We need the shell that holds a below-knee stump and passes the wearer's weight, 1,060 N, to a wooden ankle block. Heights are from the block's shoulder, where the shell stands; a 20 mm spigot inside it will be cut to fit.

- Stump in its sock: 65 x 70 mm at height 36, 85 x 85 mm at 212. Allow for a 1 mm lining. If you lace the shell, a 1.5 mm tongue lies under the gap, and the lace holds it 4 mm off the lining. Its girth changes by 15 mm in a day.
- A faced steel bar, 22 mm wide, runs up each side. Between the facings there is 74 mm at the shoulder and 100 mm at height 212.
- Rivets of 3 mm join each bar at heights 52, 126 and 188.
- A flared collar is sewn to the front edge, from height 222 in the middle to 244 at the bars.
- The knee bends 110 degrees, so stay below 245 at the back. Beside the bars you may reach 285.

Each of the 300 a year fits a different person, so shaped tooling is out.

With a new shape for every wearer, the shell has to start flat. I use 4 mm stiff leather, soaked, rolled on a model of the limb and dried there. Every side is straight from foot to brim, so the cut piece unrolls without stretching.

The weight goes straight down: the lower edge is about 250 mm round and 4 mm thick, so 1,060 N puts 1.1 MPa on the block's shoulder. Three 3.1 mm holes a side take the bars' rivets.

Part of the daily change in girth is taken up behind. A laced opening starts at height 46 with a rounded foot, and widens from about 17 mm to 26 mm at the top. Six 5 mm eyelet holes on each side are 26 mm apart. Below the opening the edges meet in a butt seam, which closes the shell round the spigot.

The shell is too roomy for the lace to take up the whole change alone. At height 212 it is 293 mm round inside the lining, and the tongue and lace fill about 11 mm of that. The stump there is 267 mm round, so the lace must draw in 15 mm before it grips. The edges meet after 22 mm, which leaves 7 mm for a stump that shrinks by 15 mm: 8 mm too little. So I supply a second sock, 2 mm thick, with each shell, and the wearer pulls it on when the edges are about to meet. It adds 13 mm to the stump's girth, and with the stump at its smallest the lace then grips after 17 of its 22 mm. It can't be worn from the morning on: at height 36 the stump would be 69 mm wide, and the lining leaves 68 mm. A wider opening wouldn't spare the wearer the sock: near its foot any opening hardly closes, and there only the sock can take up the change. It makes good 13 of the 15 mm, but the fit there is loose from the morning on. At height 46 the lining is 235 mm round, the stump 215 mm, and the tongue and lace fill 11 mm, which leaves 9 mm spare. That grows to 16 mm before the second sock goes on, and with it 11 mm are spare at night, or 1.8 mm all round.

The back edge is at 230 mm, to let the knee bend. The front edge follows the collar's seam, and the sides rise to about 269 mm at the bars.

The part in build123d (millimetres):

```python
"""Socket. z is measured from the sole of the foot: the block's shoulder, height 0 in the brief, is at z = 208. x points to the toe."""

import math
from bisect import bisect
from build123d import *

KNEE_Z = 510
BAR_Y = 55
LOWER_X = 12
LOWER_BEND_Z, LOWER_SLOPE = 488, 3.5
SOCKET_RIVET_Z = (260, 334, 396)
RIVET_HOLE = 3.1
FACING_T = 1


def lower_y(z):
    """From the limb's middle to the inside of the lower bar."""
    return BAR_Y - (LOWER_BEND_Z - z) * math.tan(math.radians(LOWER_SLOPE))


SHIN = ((215, LOWER_X, -41.5, 44, lower_y(215) - FACING_T, 0), (420, LOWER_X, -44.5, 62, lower_y(420) - FACING_T, 0))
SOCKET_T, SOCKET_FOOT_Z, SEAM_A = 4, 208, 178.8
SOCKET_TOP = [(0, 430.2), (13, 432), (30, 437.8), (52, 445.2), (71, 450.6), (84, 452), (87.5, 453), (88.7, 473), (90, 477.5), (94, 475), (99, 469), (108, 457), (121, 445.5), (140, 440), (180, 438)]
OPENING_A, OPENING_Z, OPENING_ROUND = 163, 254, 10  # the laced opening can close by 22 mm at z = 420, and the socket is butt-sewn below it
SOCKET_EYELET_A, SOCKET_EYELET_Z, SOCKET_EYELET_PITCH, SOCKET_EYELETS = 146, 274, 26, 6
EYELET_D = 5
SIDES = {"outer": -1, "inner": 1}


def eased(table, x):
    """The value at x on a curve that passes through the rows (x, value) and never overshoots them."""
    if not isinstance(table, list):
        return table
    xs, ys = zip(*table)
    rates = [(ys[i + 1] - ys[i]) / (xs[i + 1] - xs[i]) for i in range(len(xs) - 1)]
    slopes = [rates[0], *(2 * p * q / (p + q) if p * q > 0 else 0 for p, q in zip(rates, rates[1:])), rates[-1]]
    k = min(max(bisect(xs, x) - 1, 0), len(xs) - 2)
    h = xs[k + 1] - xs[k]
    t = (x - xs[k]) / h
    return (1 + 2 * t) * (1 - t) ** 2 * ys[k] + t * (1 - t) ** 2 * h * slopes[k] + t * t * (3 - 2 * t) * ys[k + 1] + t * t * (t - 1) * h * slopes[k + 1]


def both_sides(table):
    """An edge given for one side of the limb, continued to the other."""
    return sorted({*table, *((-a, z) for a, z in table)})


def polar(r, angle):
    return r * math.cos(math.radians(angle)), r * math.sin(math.radians(angle))


def girth(row, a):
    """The point of a model's row whose normal points a degrees round from the front."""
    z, x, rear, front, half, turn = row
    c, s = polar(1, a - turn)
    long = front - x if c > 0 else x - rear
    reach = math.hypot(long * c, half * s)
    u, v = x + long * long * c / reach, half * half * s / reach
    c, s = polar(1, turn)
    return Vector(u * c - v * s, u * s + v * c, z)


def outward(model, a):
    rise, flat = girth(model[1], a) - girth(model[0], a), Vector(*polar(1, a))
    return Vector(flat.X, flat.Y, -rise.dot(flat) / rise.Z).normalized()


def on(model, a, z, lift=0):
    """The point of a model at angle a and height z, lifted off its surface."""
    low, high = girth(model[0], a), girth(model[1], a)
    return low + (high - low) * ((z - low.Z) / (high.Z - low.Z)) + outward(model, a) * lift


def spot(model, a, z, lift=0):
    """A place on a model, with its z pointing outward."""
    return Plane(on(model, a, z, lift), z_dir=outward(model, a)).location


def wrap(model, first, last, hem, top, lift=0, step=3):
    """The straight lines (angle, hem, top, normal) of a sheet's inner face that lies round a model from angle first to last."""
    stops = sorted({first, last, *(a for table in (hem, top, lift) if isinstance(table, list) for a, _ in table if first + 0.5 < a < last - 0.5)})
    angles = [a + (b - a) * k / n for a, b in zip(stops, stops[1:]) for n in [max(math.ceil((b - a) / step), min(4, math.ceil(2 * (b - a))))] for k in range(n)]
    lines = []
    for a in [*angles, last]:
        z0, z1 = eased(hem, a), eased(top, a)
        low, high = (on(model, a, z, eased(lift, a)) for z in (z0, z1))
        before, after = (on(model, b, (z0 + z1) / 2, eased(lift, b)) for b in (a - 0.05, a + 0.05))
        lines.append((a, low, high, (after - before).cross(high - low).normalized()))
    return lines


def ribbon(lines, thickness, closed=False):
    """The sheet of that thickness that stands on those straight lines."""
    marks = [line[0] for line in lines]
    corners = [(low, high, high + normal * thickness, low + normal * thickness) for _, low, high, normal in lines]
    edges = [Edge.make_spline(list(points[:-1] if closed else points), periodic=closed, parameters=marks) for points in zip(*corners)]
    faces = [Face.make_surface_from_curves(edges[k - 1], edges[k]) for k in range(4)]
    ends = [] if closed else [Face(Wire.make_polygon(corners[k])) for k in (0, -1)]
    return Solid(Shell(faces + ends))


def shell(model, first, last, hem, top, lift, thickness):
    """A plain hide laid round a model and trimmed to its edges, square to its face."""
    low, high = (pick(z for _, z in edge) if isinstance(edge, list) else edge for pick, edge in ((min, hem), (max, top)))
    with BuildPart() as part:
        add(ribbon(wrap(model, first - 0.3, last + 0.3, low - 5, high + 5, lift, step=4), thickness))
        add(ribbon(wrap(model, first, last, hem, top, lift - 2), thickness + 4), mode=Mode.INTERSECT)
    return part.part


def punch(places, d, depth=16):
    with Locations(*places):
        Cylinder(d / 2, depth, rotation=(0, 0, 40), mode=Mode.SUBTRACT)


def bar_spots(model, side, heights):
    return [spot(model, 90 * SIDES[side], z) for z in heights]


def eyelet_rows(first, pitch, count):
    return [first + k * pitch for k in range(count)]


def socket_eyelets():
    return [spot(SHIN, way * SOCKET_EYELET_A, z) for way in (-1, 1) for z in eyelet_rows(SOCKET_EYELET_Z, SOCKET_EYELET_PITCH, SOCKET_EYELETS)]


def socket_edges(foot_z):
    return SHIN, -SEAM_A, SEAM_A, foot_z, both_sides(SOCKET_TOP)


lift = -SOCKET_T
thickness = SOCKET_T
foot_z = SOCKET_FOOT_Z
rivets = [place for side in SIDES for place in bar_spots(SHIN, side, SOCKET_RIVET_Z)]

with BuildPart() as layer:
    add(shell(*socket_edges(foot_z), lift, thickness))
    floor = [(180 - (180 - OPENING_A) * c, OPENING_Z + OPENING_ROUND * (1 - s)) for k in range(1, 12) for c, s in [polar(1, 15 * k)]]
    add(ribbon(wrap(SHIN, floor[0][0], floor[-1][0], floor, KNEE_Z, lift - 2), thickness + 4), mode=Mode.SUBTRACT)
    punch(socket_eyelets(), EYELET_D)
    if rivets:
        punch(rivets, RIVET_HOLE)

result = layer.part
```
